3,000 a year: an outer hood for the position indicator on top of a valve actuator. It clamps a clear dome onto its O-ring, frames a red drum both ways along the pipe and marks where its scale is read.

Heights are from the cover's flat top. The cover has four M3 threads at 32 mm radius, at 45° to the pipe. The dome has a flange 54.4 mm across and 1.5 mm thick, with a 0.8 mm radius at its root. Above that it is 46.4 mm across, tapering to 45.4 mm, and 28.7 mm high, with a 3 mm radius round its top edge. Its O-ring, 49 mm across, needs that flange flat on the cover.

Inside the dome, the drum's scale band lies between 1.5 and 9.5 mm. Red vanes 30.6 mm wide stand above it up to 23.5 mm and face along the pipe when the valve is shut.

Expect sun, rain and vibration.

It is moulded in dark ASA, which withstands sunlight better than ABS and sets off the red.

- **Clamp.** A recess 1.5 mm deep takes the dome's flange, so the hood comes to rest on the cover just as that flange lies flat. The hood's flange is 4 mm thick, which leaves 2.5 mm above the dome's edge. A 1 mm round at the recess clears the dome's root radius.
- **Windows.** Each of the two openings is 27 mm wide, narrower than the 30.6 mm vane, so red fills the width when the valve is shut. They run from 4.5 to 26 mm high and show both vane and scale.
- **Pointer.** A triangle 4 mm high is left standing on each lower edge. Its tip, at 8.5 mm, lies in front of the scale band.
- **Wall.** It is about 2.2 mm thick and stays 0.3 mm off the dome. Two slides in the mould form the windows.

The model, in build123d:

```python
"""Indicator hood."""

from math import cos, radians, sin
from build123d import *

X, Y, Z = Vector(1, 0, 0), Vector(0, 1, 0), Vector(0, 0, 1)


def polar(r, angle, centre=(0, 0)):
    return centre[0] + r * cos(radians(angle)), centre[1] + r * sin(radians(angle))


HOOD_R, HOOD_H, HOOD_FLANGE_R, HOOD_FLANGE, WINDOW_W, WINDOW_H = 25.5, 31, 37.5, 4, 27, 21.5
HOOD_SCREWS = [polar(32, a) for a in range(45, 360, 90)]
POINTER = 4


def outline(*points):
    """A face through (u, v) points; a third number rounds that corner."""
    with BuildSketch() as sketch:
        turning = sum(a[0] * b[1] - b[0] * a[1] for a, b in zip(points, points[1:] + points[:1]))
        Polygon(*[p[:2] for p in points][::1 if turning > 0 else -1], align=None)
        for u, v, r in (p for p in points if len(p) == 3):
            fillet(sketch.vertices().sort_by_distance((u, v, 0))[0], r)
    return sketch.sketch


def turn(profile, axis=Axis.Z, mode=Mode.ADD):
    """Revolves (radius, height) points about the axis."""
    across = Y if axis.direction == X else X
    with BuildSketch(Plane(axis.position, across, across.cross(axis.direction))) as section:
        add(outline(*profile))
    return revolve(section.sketch, axis, mode=mode)


def prism(face, plane, amount, taper=0, mode=Mode.ADD):
    """Extrudes the face from the plane; its walls lean in by the taper."""
    solids = extrude(plane * face, amount, mode=Mode.PRIVATE).solids()
    is_wall = lambda f: abs(f.normal_at().dot(plane.z_dir)) < 0.5
    return add([s.draft(s.faces().filter_by(is_wall), plane, taper * amount / abs(amount)) if taper else s for s in solids], mode=mode).solids()[0]


def window(way):
    with BuildPart() as opening:
        with BuildSketch(mode=Mode.PRIVATE) as frame:
            RectangleRounded(WINDOW_W, WINDOW_H, 1)
            add(outline((-POINTER / 2, -WINDOW_H / 2), (POINTER / 2, -WINDOW_H / 2), (0, POINTER - WINDOW_H / 2)), mode=Mode.SUBTRACT)
        prism(frame.sketch, Plane((0, 0, HOOD_FLANGE + 0.5 + WINDOW_H / 2), way.cross(-Z), way).offset(15), 40, -0.7)
    return opening.part


r, flange = HOOD_R, HOOD_FLANGE_R
with BuildPart() as hood:
    turn([(r + 2.1, 0), (flange, 0), (flange - 0.05, HOOD_FLANGE, 1), (r + 0.2, HOOD_FLANGE, 1.2), (r - 0.3, HOOD_H - 0.5, 4), (0, HOOD_H + 0.5),
          (0, HOOD_H - 2), (r - 2.5, HOOD_H - 2, 2.5), (r - 2, 1.5, 1), (r + 2, 1.5)])
    for p in HOOD_SCREWS:
        turn([(0, 0), (1.65, 0), (1.75, HOOD_FLANGE), (0, HOOD_FLANGE)], Axis((*p, 0), Z), Mode.SUBTRACT)
    add([window(Y), window(-Y)], mode=Mode.SUBTRACT)

result = hood.part
```
